A mobile robot's chassis is an open steel tub, and this cross wall stiffens it, carries one slide of the battery drawer and holds up one side of a shelf with 2 kg of electrics. Datum: x from the tub's middle, z up from its floor, y toward the battery from the plane on which the slide is mounted. The tub is 383.9 mm wide inside, with 4 mm bend radii at the floor, and its floor can be slotted at x = -130, 0 and 130. The slide has M5 screws at x = -172, 0 and 172, z = 104. The shelf's underside is at z = 252, with M5 screws at x = ±165, y = 28. An axle pin with a 20 mm head must pass along y at x = 0, z = 33. Run out, the drawer hangs 115 N on the slide at x = -474. Indoors, dry; 60 a year.

The wall joins a welded steel tub, so it is S235 sheet, 3.04 mm thick, laser cut and bent once, then welded in and powder coated. Three 30 mm tabs drop into the floor's slots and place it without a jig. Its lower corners are cut off by 8 mm to clear the tub's bends. A wall just as wide as the tub, 383.9 mm, would not go into a tub bent 0.5 mm narrow. So this one has 0.3 mm of play on each side, which makes it 383.3 mm wide; the welds bridge the gap.

The top edge folds into a 42 mm flange. That stiffens the wall and brings the shelf's screws onto the same piece, 11 mm from the flange's edge. All M5 threads are clinch nuts, since 3 mm of sheet holds under four turns.

The drawer's 115 N at x = -474 puts 115 x 646 / 344 = 216 N on the outermost slide screw, which is little for an M5. So two windows of 130 x 160 can go, and they save 1 kg. They leave strips of 40 mm or more where the slide's screws sit. A 24 mm hole passes the axle pin's head.

CAD program (build123d, mm):

```python
"""Bulkhead. Here z = 0 is the ground and y = 0 the tub's middle: the brief's datum lies at z = 48.04 and y = 110.96, and the battery is toward -y."""

import math
from build123d import *

Z = Vector(0, 0, 1)
SIDES = (-1, 1)
CUT = Mode.SUBTRACT
CLINCH = {4: (5.4, 7.9, 2), 5: (6.4, 8.7, 2), 6: (8.7, 11, 4)}  # shank, body, height
PLATE = 3.04
BEND_R = 4
CLEARANCE = 45
TUB_X = 195
TUB_IN = TUB_X - PLATE
SLIDE_PLAY = 0.3  # on each side, for a tub that is bent narrow
BULKHEAD_X = TUB_IN - SLIDE_PLAY
FLOOR_TOP = CLEARANCE + PLATE
BULKHEAD_Y, BULKHEAD_TOP, BULKHEAD_FLANGE = 114, 300, 42
TAB = 30
FLOOR_TABS = (-130, 0, 130)
PIVOT_Z = 81
SLIDE_Z = 152
RAIL_SCREWS = (-172, 0, 172)
MIDDLE_SCREWS = [(s * 165, 83) for s in SIDES]


def block(x, y, z, mode=Mode.ADD):
    """A box between pairs of coordinates."""
    with Locations((sum(x) / 2, sum(y) / 2, sum(z) / 2)):
        Box(abs(x[1] - x[0]), abs(y[1] - y[0]), abs(z[1] - z[0]), mode=mode)


def punch(plane, spots, d, depth):
    """Round holes from a plane, along its normal."""
    with BuildSketch(plane) as sketch:
        with Locations(*spots):
            Circle(d / 2)
    extrude(sketch.sketch, depth, mode=CUT)


def window(plane, spots, width, height, depth, r=5):
    with BuildSketch(plane) as sketch:
        with Locations(*spots):
            RectangleRounded(width, height, r)
    extrude(sketch.sketch, depth, mode=CUT)


def prism(plane, spots, depth, mode=Mode.ADD):
    with BuildSketch(plane) as sketch:
        Polygon(*spots, align=None)
    extrude(sketch.sketch, depth, dir=plane.z_dir, mode=mode)


def folded(plane, path, t, radius=BEND_R):
    """The section of a bent sheet: path runs along one face from corner to corner, with the sheet on its left."""
    path = [Vector(*p) for p in path]
    ways = [(b - a).normalized() for a, b in zip(path, path[1:])]
    lefts = [Z.cross(w) for w in ways]
    with BuildSketch(plane) as sketch:
        with BuildLine():
            for off in (0, t):
                last = path[0] + lefts[0] * off
                for k, corner in enumerate(path[1:-1]):
                    hand = math.copysign(1, ways[k].cross(ways[k + 1]).Z)
                    back = (radius + t * (hand > 0)) * math.tan(math.radians(ways[k].get_angle(ways[k + 1])) / 2)
                    start, end = corner - ways[k] * back + lefts[k] * off, corner + ways[k + 1] * back + lefts[k + 1] * off
                    Line(last, start)
                    TangentArc(start, end, tangent=ways[k])
                    last = end
                Line(last, path[-1] + lefts[-1] * off)
            Line(path[0], path[0] + lefts[0] * t)
            Line(path[-1], path[-1] + lefts[-1] * t)
        make_face()
    return sketch.sketch


def front(y):
    """A plane at y whose own axes are x and z; its normal is -y."""
    return Plane.XZ.offset(-y)


with BuildPart() as wall:
    path = [(BULKHEAD_Y, FLOOR_TOP), (BULKHEAD_Y, BULKHEAD_TOP), (BULKHEAD_Y - BULKHEAD_FLANGE, BULKHEAD_TOP)]
    extrude(folded(Plane.YZ, path, PLATE), BULKHEAD_X, both=True)
    for s in SIDES:
        prism(front(BULKHEAD_Y), [(s * BULKHEAD_X, FLOOR_TOP), (s * (BULKHEAD_X - 8), FLOOR_TOP), (s * BULKHEAD_X, FLOOR_TOP + 8)], PLATE, CUT)
    for x in FLOOR_TABS:
        block((x - TAB / 2, x + TAB / 2), (BULKHEAD_Y - PLATE, BULKHEAD_Y), (CLEARANCE, FLOOR_TOP))
    window(front(BULKHEAD_Y), [(s * 85, 175) for s in SIDES], 130, 160, PLATE, 20)
    punch(Plane.XY.offset(BULKHEAD_TOP), MIDDLE_SCREWS, CLINCH[5][0], -PLATE)
    punch(front(BULKHEAD_Y), [(x, SLIDE_Z) for x in RAIL_SCREWS], CLINCH[5][0], PLATE)
    punch(front(BULKHEAD_Y), [(0, PIVOT_Z)], 24, PLATE)  # the axle's pin goes in through here

result = wall.part
```
